Each side of a robot's forearm is closed by a removable lid over a belt drive, and one design should serve both sides: 600 a year.

Distances run forward from the elbow end of the forearm's axis, and above or below that axis. The seat is flat. Its outline joins radius 42 about (340, 0) to radius 26 about (112, 0) by arcs of radius 100 about (170, ±58.5). M3 threads are in the seat at (134, ±21), (256, ±26) and (296, ±26), and at (366, 0) in a hub whose face lies 2.5 mm below the seat.

Pulleys up to 30 mm across stand beneath, rising 6.5 mm above the seat, at 340 on both sides, at 217 on the left and at 167 on the right. Hot jets and disinfectant reach the outside, so seam and screw heads must be closed. The lid must be earthed through its seat.

The outline and screws are symmetrical about the forearm's axis, so a lid that is symmetrical too fits the other side when turned over. One wax die then makes all 600.

I choose investment-cast A356 because the crown is thin. The lid stands 10 mm over its seat and is 2.5 mm thick over the pulleys, which leaves them 1 mm of clearance, or a little less at the edge of the rearmost one. The rear end slopes up gradually, and the edges are rounded into the crown, so water runs off.

Apart from the screw holes, only the rim is machined, from 1 mm of stock. A rebate 2 mm wide and 1.2 mm deep, open to the outside, holds a gasket that fills the seam. The bare land behind it meets the forearm and earths the lid.

Seven bosses lean on the nearest wall. Counterbores of 6.5 mm seat the heads 3.5 mm above the rim, and sealant fills them.

The model, in FreeCAD:

```python
"""Forearm cover, drawn in place on the left side: x runs forward, z up and y outward from the forearm's axis. The seat is at y = 55."""

import math
import FreeCAD as App
import Part
from FreeCAD import Vector

FOREARM = 340
CLEARANCE = 3.4
COUNTERBORE = 6.5
SIDES = (1, -1)

REBATE, REBATE_DEPTH = 2, 1.2  # width, depth
COVER_BOSS = 10

FOREARM_RIM = 55
FOREARM_HALF_WIDTH = 65
FORK_RADIUS = 42
SIDE_TAIL, SIDE_BOW = (112, 26), (170, 41.5, 100)  # the covers' rear end (x, radius) and side arcs (x, half height there, radius)
COVER_ROWS = [(57.5, 0, 0), (60, 6, 0.8), (62, 16, 2.4), (63.7, 30, 5.2), (65, 48, 11)]  # y, advance of the rear end, inset
COVER_STOCK = 1  # on the rims of the investment cast covers
COVER_ROOM_ROWS = [(FOREARM_RIM - COVER_STOCK, 7, 4), (58, 19, 4.2), (60.2, 30, 5.4), (61.7, 44, 8.4), (62.5, 58, 13)]

# Cover screws: (x, z, direction of the nearest wall)
FOREARM_TAIL_FIXING = [(134, 21, 120), (134, -21, -120)]
FOREARM_RIM_FIXING = [(x, 26 * side, 90 * side) for x in (256, 296) for side in SIDES]
FOREARM_HUB_FIXING = [(FOREARM + 26, 0, 0)]  # into the hub
FOREARM_FIXINGS = FOREARM_TAIL_FIXING + FOREARM_RIM_FIXING + FOREARM_HUB_FIXING
SEAT = 3.5  # of the heads, over the rim


def tangents(circles):
    """The angles at which the straight runs touch circles (x, z, radius) that follow each other anticlockwise."""
    return [
        math.atan2(z1 - z0, x1 - x0) - math.acos((r0 - r1) / math.hypot(x1 - x0, z1 - z0))
        for (x0, z0, r0), (x1, z1, r1) in zip(circles, circles[1:] + circles[:1])
    ]


def outline(circles, y, inset=0.0):
    """The wire at y that wraps those circles."""
    circles = [(x, z, r - inset) for x, z, r in circles]
    angles = tangents(circles)

    def point(circle, angle):
        x, z, r = circle
        return Vector(x + r * math.cos(angle), y, z + r * math.sin(angle))

    edges = []
    for start, end, a, b in zip(circles, circles[1:] + circles[:1], angles, angles[1:] + angles[:1]):
        middle = a + (b - a) % (2 * math.pi) / 2
        edges.append(Part.LineSegment(point(start, a), point(end, a)).toShape())
        edges.append(Part.Arc(point(end, a), point(end, middle), point(end, b)).toShape())
    return Part.Wire(edges)


def plate(circles, y, height, inset=0.0):
    """The outline's solid from y outward."""
    return Part.Face(outline(circles, y, inset)).extrude(Vector(0, height, 0))


def cover_boss(x, z, angle):
    """A boss for a screw, leaning on the nearest wall."""
    a = math.radians(angle)
    along = Vector(math.cos(a), 0, math.sin(a))
    across = Vector(-math.sin(a), 0, math.cos(a)) * (COVER_BOSS / 2)
    near = Vector(x, 0, z)
    far = near + along * 16
    tip = along * (COVER_BOSS / 2)
    slot = Part.Wire([
        Part.LineSegment(near - across, far - across).toShape(),
        Part.Arc(far - across, far + tip, far + across).toShape(),
        Part.LineSegment(far + across, near + across).toShape(),
        Part.Arc(near + across, near - tip, near - across).toShape(),
    ])
    return Part.Face(slot).extrude(Vector(0, FOREARM_HALF_WIDTH, 0))


def rebate():
    """The step for the gasket round the cover's rim."""
    y, height = FOREARM_RIM - REBATE_DEPTH, 2 * REBATE_DEPTH
    return plate(forearm_side(), y, height, -2).cut(plate(forearm_side(), y, height, REBATE))


def forearm_side(advance=0):
    """The outline of the forearm's covers."""
    (tail_x, tail), (bow_x, half, bow) = SIDE_TAIL, SIDE_BOW
    return [(FOREARM, 0, FORK_RADIUS), (bow_x + advance, half - bow, bow), (tail_x + advance, 0, tail), (bow_x + advance, bow - half, bow)]


def forearm_dome(rows):
    wires = [outline(forearm_side(advance), y, inset) for y, advance, inset in rows]
    return Part.makeLoft(wires, True, False, False, 8)


def forearm_cover_room():
    room = forearm_dome(COVER_ROOM_ROWS)
    for spot in FOREARM_FIXINGS:
        room = room.cut(cover_boss(*spot))
    return room


def forearm_cover_skin():
    rim = plate(forearm_side(), FOREARM_RIM, COVER_ROWS[0][0] - FOREARM_RIM)
    return forearm_dome(COVER_ROWS).fuse(rim).removeSplitter()


cover = forearm_cover_skin().cut(forearm_cover_room())
cover = cover.cut(rebate())

# The counterbores and the holes under them
outward = Vector(0, 1, 0)
seat_y = FOREARM_RIM + SEAT
for x, z, _ in FOREARM_FIXINGS:
    cover = cover.cut(Part.makeCylinder(COUNTERBORE / 2, FOREARM_HALF_WIDTH - seat_y, Vector(x, seat_y, z), outward))
    cover = cover.cut(Part.makeCylinder(CLEARANCE / 2, SEAT, Vector(x, FOREARM_RIM, z), outward))

result = cover
Part.show(result)
```
